- Closes the underside of a hobby servo, holds its circuit board up and clamps the lead's grommet.
- Datum: centre of the servo's flat base, z up; output and lead toward -x.
- Shell above: rim at z = 5.4, 40.3 x 19.8 mm outside, wall 1.1; a post of radius 1.95 round each screw, down to the rim.
- Four 2 mm screws from below at (±17.8, ±7.5), heads 3.5 x 1.3, which may not stand out of the base.
- Motor at x = 10.35: can 17 mm across down to z = 5.7, end cap 16.4 across with a 0.5 chamfer down to 2.7, rear bearing and tags to 1.5.
- Board 17.2 wide, underside z = 8.0, x = -18.8 to 0.4. It is stopped from above at x = -13.4 and -2.0, along both long edges.
- Grommet at the -x end, centred at z = 4.2: neck 5.4 x 2.8, to be squeezed to 2.4; inner flange 7.0 x 1.0.
- The servo drops through a 41.2 x 20.7 mm cut-out.
- Vibration, -10 to 60 °C; 100,000 a year.

The motor's rear bearing ends 1.5 mm above the base, so the floor can be only 1.1 mm thick and still clear it by 0.4 mm. Glass-filled nylon (PA6-GF30) is stiff at that wall, and a straight-pull mould forms the whole tray.

Corner recesses seat the screw heads at z = 1.7, which leaves them 0.4 mm inside the base. Four fingers rise to z = 7.8, under the points where the board is stopped from above. They shut it in with 0.2 mm of play and need no screws.

A lip, 0.7 mm high, centres the cover in the shell above. It is broken where the motor, the grommet and the shell's screw posts need the room. The grommet's notch is 2.4 mm high and widens toward the seam, so the mould releases it and the neck drops in easily; the shell above then squeezes it. Chamfered lower edges lead the servo into its cut-out.

The model, in build123d:

```python
"""Bottom cover."""

import math
from build123d import *

CASE_L = 40.7
CASE_W = 20.2
CORNER_R = 0.7
LOW_SEAM = 5.4
TOP_SEAM = 26.4
DRAFT, FINE_DRAFT = 1.0, 0.5
FIT, PLAY = 0.05, 0.1  # gap at the grommet's inner flange, and the fingers' step back from the lip's outside; room a side at the lip
INSIDE_R, FLOOR_R = 0.4, 0.3  # where walls meet walls, and floors
WAIST = (TOP_SEAM - LOW_SEAM) * math.tan(math.radians(FINE_DRAFT))  # the shell above narrows so much a side, down to its rim
CHAMFER_H, CHAMFER_SIDE, CHAMFER_END, BASE_R = 3.1, 2.2, 1.0, 0.6
SCREW_X, SCREW_Y, SCREW_SEAT, SCREW_RECESS_R = 17.8, 7.5, 1.7, 2.0
SCREW_CLEAR = 2.2
POST_R = 1.95
LIP_H = 0.7
COVER_LIP_T = 0.75
LOW_WALL = 1.1
DOWEL_X = 15.2
DOWEL_Y = 8.4
DOWELS = [(-DOWEL_X, DOWEL_Y), (DOWEL_X, DOWEL_Y)]
CENTRES = [9.15, 9.15, 9.15, 11.1]
OUT_X = -9.9
MID_X = OUT_X + CENTRES[3]
MOTOR_X = MID_X + CENTRES[0]
MOTOR_Z = 20.7
MOTOR_D = 17
MOTOR_L = 18
MOTOR_GAP = 0.25
BOARD_Z = 8.0
BOARD_PLAY = 0.2
LEDGE_X = (-13.4, -2.0)
FINGER_Y = 7.6
FINGER_T = 1.4
LEAD_Z = 4.2
NECK_W, NECK_L, KEEPER_W, KEEPER_T = 5.4, 1.2, 7.0, 1.0
NOTCH_H = 2 * (LOW_SEAM - LEAD_Z)
GROMMET_X = -CASE_L / 2 + 0.15  # the collar's back
SCREWS = [(sx * SCREW_X, sy * SCREW_Y) for sx in (-1, 1) for sy in (-1, 1)]
UP = (Align.CENTER, Align.CENTER, Align.MIN)


def lean(height, angle):
    return height * math.tan(math.radians(angle))


def level(z):
    return Plane.XY.offset(z)


def hanging(z):
    """A level that faces down, for what is extruded downward."""
    return Plane(origin=(0, 0, z), x_dir=(1, 0, 0), z_dir=(0, 0, -1))


def turned(points, x=0.0, y=0.0):
    """A solid of revolution about the upright through x, y; points are (radius, z)."""
    with BuildPart() as solid:
        with BuildSketch(Plane(origin=(x, y, 0), x_dir=(1, 0, 0), z_dir=(0, -1, 0))):
            with BuildLine():
                Polyline(points, close=True)
            make_face()
        revolve(axis=Axis((x, y, 0), (0, 0, 1)))
    return solid.part


def peg(d, root, tip, x=0.0, y=0.0, slope=FINE_DRAFT):
    """A drafted boss or core pin, d across at its tip."""
    return turned([(0, root), (d / 2 + lean(abs(tip - root), slope), root), (d / 2, tip), (0, tip)], x, y)


def rounded(solid, z, radius=FLOOR_R):
    """A core with the edges at height z rounded."""
    with BuildPart() as core:
        add(solid)
        fillet(core.edges().filter_by(lambda e: abs(e.bounding_box().min.Z - z) + e.bounding_box().size.Z < 0.01), radius)
    return core.part


def case_plan(plane, inset=0.0):
    with BuildSketch(plane) as plan:
        RectangleRounded(CASE_L - 2 * inset, CASE_W - 2 * inset, CORNER_R - min(inset, 0.3))
    return plan.sketch


def corner_posts(radius):
    """Four corner fields that wrap the screws at that radius."""
    side = 10
    with BuildSketch() as posts:
        with Locations([(x + math.copysign(side / 2 - radius, x), y + math.copysign(side / 2 - radius, y)) for x, y in SCREWS]):
            RectangleRounded(side, side, radius)
    return posts.sketch


def room_plan(plane, inset, post_r=POST_R, dowel_r=0.0):
    """The inside of a shell, between its walls and its four screw posts; dowel_r, for dowel bosses, is not used in this part."""
    with BuildSketch(plane) as plan:
        Rectangle(CASE_L - 2 * inset, CASE_W - 2 * inset)
        add(corner_posts(post_r), mode=Mode.SUBTRACT)
        if dowel_r:
            with Locations([(x + math.copysign(CASE_W / 2 - dowel_r, x), y + CASE_W / 2 - dowel_r) for x, y in DOWELS]):
                RectangleRounded(CASE_W, CASE_W, dowel_r, mode=Mode.SUBTRACT)
        on_wall = [v for v in plan.vertices() if abs(v.X) > CASE_L / 2 - inset - 0.01 or abs(v.Y) > CASE_W / 2 - inset - 0.01]
        fillet(on_wall, FLOOR_R if dowel_r else INSIDE_R)
    return plan.sketch


def tray_form(depth=0.0):
    """All that lies over the cover's floor and chamfers, or so far inside them."""
    half_l, half_w, rise = CASE_L / 2 - WAIST, CASE_W / 2 - WAIST, 3
    with BuildPart() as form:
        for plane, half, cut, mode in ((Plane.XZ, half_l, CHAMFER_END, Mode.ADD), (Plane.YZ, half_w, CHAMFER_SIDE, Mode.INTERSECT)):
            slope = cut / CHAMFER_H
            foot = half - cut - depth * (math.hypot(1, slope) - slope)
            with BuildSketch(plane) as section:
                Polygon((-foot, depth), (foot, depth), (foot + rise * cut, depth + rise * CHAMFER_H), (-foot - rise * cut, depth + rise * CHAMFER_H), align=None)
                if not depth:
                    fillet(section.vertices().group_by(Axis.Y)[0], BASE_R)
            extrude(amount=CASE_L, both=True, mode=mode)
    return form.part


def grommet_notch():
    """The way through the cover's end wall; it widens toward the seam."""
    with BuildPart() as notch:
        with BuildSketch(Plane.YZ.offset(GROMMET_X + NECK_L + KEEPER_T)):
            with Locations((0, LOW_SEAM)):
                Trapezoid(NECK_W + 2 * lean(NOTCH_H, 3), NOTCH_H, 87, rotation=180, align=(Align.CENTER, Align.MIN))
        extrude(amount=-CASE_L)
    return notch.part


inset = WAIST + LOW_WALL + PLAY  # the lip's outside
with BuildPart() as room:
    extrude(room_plan(level(0), inset + COVER_LIP_T, SCREW_RECESS_R + 1.1), BOARD_Z)
    with Locations((MOTOR_X, 0, MOTOR_Z - MOTOR_L - 0.6)):
        Cylinder(MOTOR_D / 2 + MOTOR_GAP, BOARD_Z, align=UP)
    with Locations((GROMMET_X + NECK_L - FIT, 0, LEAD_Z - NOTCH_H / 2)):
        Box(2 * KEEPER_T, KEEPER_W + 0.4, BOARD_Z, align=(Align.MIN, Align.CENTER, Align.MIN))
    add(tray_form(LOW_WALL), mode=Mode.INTERSECT)
with BuildPart() as fingers:  # shut the board in under its ledges
    with BuildSketch():
        reach = CASE_W / 2 - inset - FIT
        with Locations([(x, side * (FINGER_Y + reach) / 2) for x in LEDGE_X for side in (-1, 1)]):
            Rectangle(FINGER_T, reach - FINGER_Y)
    extrude(amount=BOARD_Z - BOARD_PLAY, taper=FINE_DRAFT)
    add(tray_form(LOW_WALL / 2), mode=Mode.INTERSECT)
with BuildPart() as cover:
    extrude(case_plan(hanging(LOW_SEAM), WAIST), LOW_SEAM, taper=DRAFT)
    add(tray_form(), mode=Mode.INTERSECT)
    extrude(corner_posts(SCREW_RECESS_R), SCREW_SEAT, mode=Mode.SUBTRACT)

    # lip, parted at the motor and the grommet
    with BuildSketch(level(LOW_SEAM)):
        add(room_plan(Plane.XY, inset, POST_R + 0.3))
        Rectangle(CASE_L - 2 * (inset + COVER_LIP_T), CASE_W - 2 * (inset + COVER_LIP_T), mode=Mode.SUBTRACT)
        Rectangle(CASE_L, KEEPER_W + 0.6, mode=Mode.SUBTRACT)
        with Locations((MOTOR_X + 1, 0)):
            Rectangle(MOTOR_D * 0.7, CASE_W, mode=Mode.SUBTRACT)
    extrude(amount=LIP_H)
    add(rounded(room.part, LOW_WALL), mode=Mode.SUBTRACT)
    add(fingers.part)

    # notch for the grommet, and screw holes
    add(grommet_notch(), mode=Mode.SUBTRACT)
    for x, y in SCREWS:
        add(peg(SCREW_CLEAR, LOW_SEAM, SCREW_SEAT, x, y), mode=Mode.SUBTRACT)

result = cover.part
```
